A structural column in a shop robot needs a smooth white cover. The datum is the middle of the pedestal's top, with y to the rear. The pedestal's top is about 84 × 220 mm, and the cover should continue its outline. The console's floor is 290 mm above it.

Inside stands a 40 mm wide aluminium profile from y = −30 to 50, with cables in front of it. For service the cover must come off towards the front, with console, column and cables left in place. A separate flat strip, 63 mm wide, closes the rear afterwards. Guides bonded inside will hold the cover at both ends. It sees only knocks and cleaning cloths. We need 200 a year, and there is little money for tools.

The cover must pass the column as it slides forward, so its rear is open by 64 mm. That leaves 12 mm on each side of the 40 mm profile, and room for the closing strip. Returns of 10 mm at the rear corners stiffen the edges.

I cut it from one 3 mm ABS sheet and bend it hot round a form at the four upright corners, with an inside radius of 4 mm. Vacuum forming would need draft: 3° over a depth of 220 mm would narrow an 84 mm column by 23 mm. Bent sheet keeps the sides parallel and needs only a simple form.

Outside it measures 84 × 220 mm with 7 mm corners, to follow the pedestal. It is 289 mm high, so it slides in a 290 mm gap without rubbing at both ends. Paint matches it to its neighbours.

The part in build123d (millimetres):

```python
"""Column cover. One sheet, open at the rear. With the closing strip off it slides forward for service."""

import math
from build123d import *

def sin(angle):
    return math.sin(math.radians(angle))


WALL = 3
COVER_Z = 220
COVER_H = 70
COVER_TOP = COVER_Z + COVER_H
FLOOR_Z = 610  # the console's underside
COLUMN_W = 84
COLUMN_D = 220
COLUMN_R = 7
FOOT_RISE = 36
FOOT_ARC = (6, 72)
FOOT_H = round(FOOT_RISE * (sin(FOOT_ARC[1]) - sin(FOOT_ARC[0])))
FOOT_TOP = COVER_TOP + FOOT_H
COLUMN_H = FLOOR_Z - FOOT_TOP - 1
BACK_OPENING = 64

with BuildPart() as part:
    with BuildSketch():
        RectangleRounded(COLUMN_W, COLUMN_D, COLUMN_R)
        RectangleRounded(COLUMN_W - 2 * WALL, COLUMN_D - 2 * WALL, COLUMN_R - WALL, mode=Mode.SUBTRACT)
        with Locations((0, COLUMN_D / 2)):
            Rectangle(BACK_OPENING, 4 * WALL, mode=Mode.SUBTRACT)
    extrude(amount=COLUMN_H)

result = part.part
```
